The plunger of a vacuum capacitor gets hot and has little metal contact with anything cool. We want a sleeve on it that passes heat across the air to a fixed copper tube, at 0.25 W/K or better in every position, without rubbing.

Heights are from the sleeve's foot with the plunger down; it rises 16 mm. The foot sits on a copper plate, round a spigot 45.76 mm across and 3 mm high. The fixed tube has a 49.0 mm bore and starts at 16.5 mm, with its edge rounded 1 mm. A fixed ceiling lies at 52.6 mm. A fixed hub, 44 mm across, comes down inside to 42.1 mm.

The plunger can wander 0.15 mm sideways. The joint to the plate is made at 860 °C. 2,000 a year.

Heat crosses the air gap in proportion to overlap and in inverse proportion to the gap, so I make the sleeve as long and as close as the motion permits.

At 36.1 mm long it stops 0.5 mm short of the ceiling when the plunger is up. With the plunger down it still overlaps the tube by 19.6 mm. An outer diameter of 48.4 mm leaves 0.3 mm, twice the sideways wander. That gives 0.03 W/mK × 0.0030 m² / 0.0003 m = 0.3 W/K.

The bore of 45.8 mm fits the spigot with 0.02 mm a side for brazing and clears the hub by 0.9 mm. The wall is then 1.3 mm. OFHC copper spreads the heat along it. It is a plain turned tube, with a 0.3 mm chamfer inside the foot to clear the corner of the spigot.

The part in OpenSCAD (millimetres):

```openscad
// Cooling sleeve. Runs inside the support tube without touching it, and hands it the plunger's heat.

$fn = 192;

BREAK = 0.3;  // chamfer inside the foot, clears the corner of the plate's spigot
CERAMIC_H = 34.5;
FIXED_H = 15.5;
FLOOR_T = 3.5;
WALL_H = 30.5;
LID_H = 7;
LID_ROOF_T = 2.5;
RING_H = 19.9;
SEAT_H = 1.5;
END_GAP = 1.5;
STROKE = 16;
PLATE_RIM_T = 2.5;
CUFF_H = 2.5;
TUBE_SEAT_H = 4;
COOLER_D = 48.4;
COOLER_BORE = 45.8;
END_ROOM = 0.5;  // left between plunger and envelope at the upper stop
WALL_Z = FIXED_H + CERAMIC_H;
LID_Z = WALL_Z + WALL_H;
TOP_Z = LID_Z + LID_H;
ROOF_Z = TOP_Z - LID_ROOF_T;
MOVING_Z = FLOOR_T + END_GAP;
PLATE_Z = MOVING_Z + RING_H - SEAT_H;
BELLOWS_Z = PLATE_Z + PLATE_RIM_T;
COOLER_Z = BELLOWS_Z + CUFF_H;
TUBE_Z = COOLER_Z + STROKE + END_ROOM;
TUBE_H = ROOF_Z - TUBE_Z;
COOLER_H = TUBE_H - TUBE_SEAT_H;

module sleeve() {
    rotate_extrude()
        polygon([
            [COOLER_BORE / 2 + BREAK, 0],
            [COOLER_D / 2, 0],
            [COOLER_D / 2, COOLER_H],
            [COOLER_BORE / 2, COOLER_H],
            [COOLER_BORE / 2, BREAK]
        ]);
}

sleeve();
```
